This is the fixed tube between the robot's elbow housing and its roll reducer. Datum: centre of the rear face, x forward.

- Rear, x 0: housing spigot 149.9 across, 8 long; twelve M10 threads on a 237 circle. A bearing cap, 100 across, reaches in to x 32.
- Front, x 595: reducer flange 184 across, spigot 130 x 6, twelve M8 screws on a 168 circle.
- Along the axis turns a 45 mm shaft. The reducer's input hub, 80 across, turns at 2,040 rpm between x 556 and 591. Keep the reducer's grease ahead of it, with two M10 x 1 ports.
- An air hose runs along the top on M6 clips at x 240 and 579.

Worst load: 6.3 kN crosswise at x 895. Every kilogram here burdens the elbow. Dusty; 300 a year.

Weight this far out costs elbow torque, so the tube is aluminium. Two flanges, a web inside and bosses outside make it a casting, and 300 a year makes that sand, with one core through the whole length. The mould parts level, through the two side pads. The collar's faces at 75, 45, -15 and 195 degrees lean to the draw. Bosses square to them would overhang it by up to 3 mm and tear the sand, so each face ends a pad whose flanks follow the draw, with 2 degrees of draft, as far as the collar or the parting. A cast relief round the front of the rear flange would be a groove 2.4 mm deep across the draw, and tear the sand too. So the facing of that flange ends at a step 216 across, milled with a corner radius of 1 mm; the M10 heads clear the step by 2.5 mm.

The wall is about 11 mm. The tube is 164 mm across at the rear, where the moment is 5.5 kN m, and steps down to 146 about 190 mm ahead. Both places see some 30 MPa. The rear bore of 142 mm also clears the bearing cap.

The rear flange is 260 mm across and 20 thick after facing, and its bore drops over the housing's spigot. The front collar matches the reducer's 184 mm.

Behind the collar a web 15 mm thick holds a lip seal, 80 x 100 x 10, on the reducer's hub. That closes the grease room, and both ports enter ahead of the seal. Each flange is milled with the tube upright. Spare threads on small pads take the user's brackets.

CAD program (CadQuery, mm):

```python
"""Forearm. The brief's x is z here, from the same rear face; y is up."""

import math
import cadquery as cq

STOCK, DRAFT, LEAD_IN = 3, 2, 0.8  # machining stock, degrees of draft, chamfer of a seat
FACED = -(STOCK + 1)
PLAY = 0.06
PITCH = {3: 0.5, 4: 0.7, 5: 0.8, 6: 1, 8: 1.25, 10: 1.5, 12: 1.75, 16: 2, 20: 2.5}
CLEAR = {3: 3.4, 4: 4.5, 5: 5.5, 6: 6.6, 8: 9, 10: 11, 12: 13.5, 16: 17.5, 20: 22}
ROLL_CASE, ROLL_FLANGE_TO, ROLL_PCD, ROLL_COUNT = 130, 97, 168, 12
ROLL_SEAL = (80, 100, 10)
GEARBOX_FRONT = 330
COLLAR_FACE = 1022
FOREARM_END = COLLAR_FACE - ROLL_FLANGE_TO


def up(z):
    return cq.Plane((0, 0, z), (1, 0, 0), (0, 0, 1))


def down(z):
    return cq.Plane((0, 0, z), (1, 0, 0), (0, 0, -1))


def ahead(x, y=0, z=0):
    return cq.Plane((x, y, z), (0, 1, 0), (1, 0, 0))


def behind(x, y=0, z=0):
    return cq.Plane((x, y, z), (0, 1, 0), (-1, 0, 0))


def radial(radius, angle, z):
    """A plane that touches a cylinder about z."""
    return cq.Plane((*polar(radius, angle), z), (*polar(1, angle - 90), 0), (*polar(1, angle), 0))


def polar(radius, angle):
    return radius * math.cos(math.radians(angle)), radius * math.sin(math.radians(angle))


def ring(pcd, count, start=0):
    return [polar(pcd / 2, start + 360 * k / count) for k in range(count)]


def outline(path, corners):
    """A closed wire through corners (x, y); a third number rounds that corner, or chamfers it if negative."""
    points = [cq.Vector(*c[:2]) for c in corners]
    for k, (corner, p) in enumerate(zip(corners, points)):
        size = corner[2] if len(corner) > 2 else 0
        a, b = (points[k - 1] - p).normalized(), (points[(k + 1) % len(points)] - p).normalized()
        half = a.getAngle(b) / 2
        back = size / math.tan(half) if size > 0 else -size
        start, end = p + a * back, p + b * back
        path = path.lineTo(start.x, start.y) if k else path.moveTo(start.x, start.y)
        if size > 0:
            crown = p + (a + b).normalized() * (size / math.sin(half) - size)
            path = path.threePointArc((crown.x, crown.y), (end.x, end.y))
        elif size < 0:
            path = path.lineTo(end.x, end.y)
    return path.close()


def oblong(x0, x1, y0, y1, radius=0):
    return [(x0, y0, radius), (x1, y0, radius), (x1, y1, radius), (x0, y1, radius)]


def turn(profile, plane=up(0), spots=((0, 0),)):
    """Revolves a profile of (radius, height) about the plane's normal, at each spot."""
    body = outline(cq.Workplane("XZ"), profile).revolve(360, (0, 0, 0), (0, 1, 0)).val()
    return cq.Workplane(plane).pushPoints(list(spots)).eachpoint(lambda loc: body.moved(loc), True)


def boss(d, plane, depth, edge=3):
    """A round cast boss, d across at the plane, that widens down into the casting."""
    return turn([(0, -depth), (d / 2 + depth * math.tan(math.radians(DRAFT)), -depth), (d / 2, 0, edge), (0, 0)], plane)


def seat(plane, d, height):
    """A faced seat: clears all above the plane."""
    return cq.Workplane(plane).circle(d / 2).extrude(height)


def bore(plane, d, depth):
    """A fitting bore below the plane."""
    r, c = d / 2, LEAD_IN
    return turn([(0, -depth), (r, -depth), (r, -c), (r + c, 0), (0, 0)], plane)


def holes(plane, spots, d, depth, thread=0, pitch=0):
    r, drill = d / 2, (d - pitch) / 2
    floor = [(drill, -depth), (drill, -thread), (r, -thread)] if 0 < thread < depth else [(r, -depth)]
    return turn([(0, -depth), *floor, (r, 0), (0, 0)], plane, spots)


def tapped(plane, spots, size, thread, through=False):
    pitch = PITCH[size]
    return holes(plane, spots, size, thread if through else thread + 3 * pitch, thread, pitch)


def cleared(plane, spots, size, depth):
    """Clearance holes below the plane."""
    return holes(plane, spots, CLEAR[size], depth)


def grease_port(plane, spots, depth):
    return holes(plane, spots, 10, depth, 11, 1)  # M10 x 1


def sinks(plane, spots, d):
    return turn([(0, -2), (d / 2 - 2, -2), (d / 2 + 1, 1), (0, 1)], plane, spots)


FOREARM_SCREWS, FOREARM_PILOT = ring(237, 12, 135), 150
TUBE_LENGTH = FOREARM_END - GEARBOX_FRONT
FOREARM = [(71, -5), (130, -STOCK), (130, 22, -3), (82, 24, 14), (81, 182, 20), (73, 194, 20),
           (72, TUBE_LENGTH - 36, 8), (92, TUBE_LENGTH - 33, 4), (92, TUBE_LENGTH + STOCK, FACED),
           (61, TUBE_LENGTH + 4), (61, TUBE_LENGTH - 21, 2), (44, TUBE_LENGTH - 21), (44, TUBE_LENGTH - 39, 2), (61, TUBE_LENGTH - 46, 8), (62, 190, 20), (71, 176, 20)]
COLLAR_Z, ROLL_SEAL_SEAT = TUBE_LENGTH - 16, up(TUBE_LENGTH - 24)
HOSE_CLIPS, ROLL_PORTS = [radial(76, 90, 240), radial(95, 75, COLLAR_Z)], [radial(94, angle, COLLAR_Z) for angle in (45, -15)]
FOREARM_PADS, COLLAR_PAD = [behind(-78, 0, 535), ahead(78, 0, 535)], radial(95, 195, COLLAR_Z)  # for the user's brackets
STEP_BOSSES = [radial(85, angle, 168) for angle in (90, 270)]
# The collar's faces that lean to the draw, each with its pad: two sides and half the length at the foot, then foot and top from the parting
DRAWN_PADS = [(HOSE_CLIPS[1], 15, 34, 10, 72, 97), (ROLL_PORTS[0], 59, 73.5, 10, 45, 76),
              (ROLL_PORTS[1], 80, 93.7, 10, 0, 33.5), (COLLAR_PAD, -94.9, -80, 12.5, 0, 34.5)]
FLANGE_FACING = [(108, 20, 1), (135, 20), (135, 26), (108, 26)]  # leaves a step 216 across, with the cutter's corner radius
FOREARM_CUTS = [seat(down(0), 280, 10), bore(down(0), FOREARM_PILOT, 10), cleared(down(0), FOREARM_SCREWS, 10, 24),
                seat(up(TUBE_LENGTH), 200, 10), bore(up(TUBE_LENGTH), ROLL_CASE + PLAY, 8), tapped(up(TUBE_LENGTH), ring(ROLL_PCD, ROLL_COUNT), 8, 27),
                seat(ROLL_SEAL_SEAT, 116, 6), bore(ROLL_SEAL_SEAT, *ROLL_SEAL[1:])]
# Plane, spots, size and length of thread
SPARE_THREADS = [*[(plane, [(-12, 0), (12, 0)], 6, 9) for plane in FOREARM_PADS],
                 (COLLAR_PAD, [(0, -6), (0, 6)], 4, 8), (radial(92, 165, COLLAR_Z), [(0, 0)], 6, 10)]
FOREARM_HOLES = [tapped(HOSE_CLIPS[0], [(0, 0)], 6, 15, through=True), tapped(HOSE_CLIPS[1], [(0, 0)], 6, 10),
                 *[grease_port(plane, [(0, 0)], 34) for plane in ROLL_PORTS], *[tapped(*spare) for spare in SPARE_THREADS]]
FOREARM_SINKS = [sinks(plane, spots, size + 1) for plane, spots, size, _ in SPARE_THREADS]


def drawn(plane, x0, x1, half, foot, top):
    """A cast pad that rises along the draw, away from the parting, and is cut off at the plane."""
    side = math.copysign(1, plane.origin.y)
    draw = cq.Plane((0, side * foot, plane.origin.z), (1, 0, 0), (0, side, 0))
    block = outline(cq.Workplane(draw), oblong(x0, x1, -half, half, 3)).extrude(top - foot, taper=DRAFT)
    return block.cut(cq.Workplane(plane).rect(100, 100).extrude(30))


def forearm_casting():
    forearm = turn(FOREARM)
    for plane in HOSE_CLIPS[:1] + STEP_BOSSES:
        forearm = forearm.union(boss(18, plane, 7, 1))
    for sizes in DRAWN_PADS:
        forearm = forearm.union(drawn(*sizes))
    for plane in FOREARM_PADS:
        block = (
            outline(cq.Workplane(plane).workplane(offset=-11), oblong(-22, 22, -12, 12, 5))
            .extrude(11, taper=DRAFT)
            .faces(cq.selectors.DirectionMinMaxSelector(plane.zDir))
            .edges()
            .fillet(2)
        )
        # The root of the pad, where it meets the tube
        low, high = plane.toWorldCoords((-24, -14, -12)), plane.toWorldCoords((24, 14, -4))
        root = cq.selectors.BoxSelector(low.toTuple(), high.toTuple(), boundingbox=True)
        forearm = forearm.union(block).edges(root).fillet(3)
    return forearm


forearm = forearm_casting().cut(turn(FLANGE_FACING))
for tool in FOREARM_CUTS + FOREARM_HOLES + FOREARM_SINKS:
    forearm = forearm.cut(tool)

result = forearm
```
